Design the cover that closes the gear side of a robot finger's first link. The link's joints lie at x 0 and 43, y points to the palm side, and heights are from the core's flat face (mm).

Under it run, greased:
- wheels 14.9 across on both joints, up to 1.2 high;
- idlers 10.9 across at x 9.15 and 8.8 across at x 33.85, up to 2.35 high, on pins of that height. The cover limits their end play to 0.1; the core leaves them 0.05;
- motor pinions at x 15.45 and 28.6, equally high, with M1.6 socket heads, 3 across and 1.6 high, at y ±5.2 and ±4.2 beside them.

The core has M1.6 threads at x 10.5 and 32.5, y ±6.8, for pan heads 2.4 × 0.5. Both ends are drums of 8.5 radius. On the palm side nothing else may pass lines at 41.5 degrees from each joint's centre, save a fillet of up to 1.6 radius beside the drum, or the finger can't fold. A neighbouring finger limits the height to 3.5. It carries no load but handling. We need 500 a year.

The cover is 3 mm thick, with a 2.5 mm deep room that leaves a 0.5 mm skin over the gears. I follow the gears closely: 0.23 mm round the joint wheels and 0.12 mm round the idlers. With gaps that small the screws must also place the cover, so their holes are 1.7 mm, a close fit on M1.6. Pan heads sink flush, because a hand touches things with its sides.

Over each idler I leave a boss 2.9 mm across and 0.1 mm high. It stops 0.05 mm above the idler, so the cover shuts in idler and pin and no clip is needed. Cross slots 3.4 mm wide clear the motor screws' heads.

Milled from 7075 plate in two set-ups, it stays stiff at that skin and needs no tool of its own. The outline follows the drums and the 41.5 degree flanks, with the inner corners between them rounded to 1.6 mm.

CAD program (CadQuery, mm):

```python
"""Proximal gear cover. Z 0 is the link's middle: the core's flat face lies at z -6.5, and heights count from there toward -Z."""

import math
import cadquery as cq

PROXIMAL = 43
LINK_R = 8.5
CORE_Z = 6.5
COVER_Z = 9.5
FORK_RELIEF = 41.5  # the flanks that meet when a joint is shut
CORNER_R = 1.6
COVER_SCREW = (10.5, 6.8)
MODULE = 0.3
IDLER_PINION, WHEEL = (12, 0.5, MODULE), (49, -0.5, MODULE)
PLAY = 0.05
IDLER_Z = 7.85
GEAR_WIDTH = 1
GEAR_ROOM_Z = 9
IDLER_ROOM_R = 4.5
LARGE_ROOM_R = 5.55
THRUST_D = 2.9
KNUCKLE_MOTOR, JOINT_MOTOR = (13, 15.45), (11, 14.4)  # diameter, distance from the joint; motors made to order
MOTOR_SCREW_INSET = 1.3
ROOM_R = 7.7
METRIC = {1.6: (0.35, 1.8, 3, 1.6, 1.5), 2: (0.4, 2.2, 3.8, 2, 1.5), 2.5: (0.45, 2.7, 4.5, 2.5, 2), 3: (0.5, 3.4, 5.5, 3, 2.5)}
CLOSE_HOLE = 1.7  # for M1.6, ISO 273 fine: the screws of a cover over gears also place it
PAN_D, PAN_H = 2.4, 0.5  # the head of an M1.6 precision screw, JCIS 10-70
IDLER_X, IDLER_END = MODULE * (WHEEL[0] + IDLER_PINION[0]) / 2, IDLER_Z + GEAR_WIDTH
PROXIMAL_DRIVES = [(0, 1, KNUCKLE_MOTOR), (PROXIMAL, -1, JOINT_MOTOR)]  # the joint's place, the way to its motor, the motor


def polar(radius, angle):
    return radius * math.cos(math.radians(angle)), radius * math.sin(math.radians(angle))


def cover_screws(drives):
    return [(joint + toward * COVER_SCREW[0], side * COVER_SCREW[1]) for joint, toward, _ in drives for side in (1, -1)]


def link_plate(drives):
    """A link from the side: a drum at each fork, relieved on the pad side so that the joint can shut."""
    flank = LINK_R / math.tan(math.radians(FORK_RELIEF))
    end = drives[-1][0]
    x, y = polar(LINK_R, FORK_RELIEF)
    return (
        cq.Workplane("XY", origin=(0, 0, -COVER_Z))
        .polyline([(0, 0), (0, -LINK_R), (end, -LINK_R), (end, 0), (end - flank, LINK_R), (flank, LINK_R)])
        .close()
        .extrude(COVER_Z - CORE_Z)
        .pushPoints([(joint, 0) for joint, _, _ in drives])
        .circle(LINK_R)
        .extrude(COVER_Z - CORE_Z)
        .edges("|Z")
        .edges(cq.selectors.BoxSelector((x - 1, y - 1, -COVER_Z), (end - x + 1, y + 1, -CORE_Z)))
        .fillet(CORNER_R)
    )


def gear_room(drives):
    depth = GEAR_ROOM_Z - CORE_Z
    end = drives[-1][0]
    room = (
        cq.Workplane("XY", origin=(0, 0, -GEAR_ROOM_Z))
        .pushPoints([(joint, 0) for joint, _, _ in drives])
        .circle(ROOM_R)
        .extrude(depth)
        .pushPoints([(end / 2, 0)])
        .slot2D(end + 2 * IDLER_ROOM_R, 2 * IDLER_ROOM_R)
        .extrude(depth)
        .pushPoints([(IDLER_X, 0)])
        .circle(LARGE_ROOM_R)
        .extrude(depth)
    )
    width = METRIC[1.6][2] + 0.4
    for joint, toward, (d, reach) in drives:
        y = d / 2 - MOTOR_SCREW_INSET
        room = room.pushPoints([(joint + toward * reach, 0)]).slot2D(2 * y + width, width, 90).extrude(depth)
    return room


cover = (
    link_plate(PROXIMAL_DRIVES)
    .cut(gear_room(PROXIMAL_DRIVES))
    .faces("<Z")
    .workplane(origin=(0, 0, 0))
    .pushPoints(cover_screws(PROXIMAL_DRIVES))
    .cboreHole(CLOSE_HOLE, PAN_D + 0.2, PAN_H)
)

# a boss over each idler
bosses = (
    cq.Workplane("XY", origin=(0, 0, -GEAR_ROOM_Z))
    .pushPoints([(joint + toward * IDLER_X, 0) for joint, toward, _ in PROXIMAL_DRIVES])
    .circle(THRUST_D / 2)
    .extrude(GEAR_ROOM_Z - IDLER_END - PLAY)
)

result = cover.union(bosses)
```
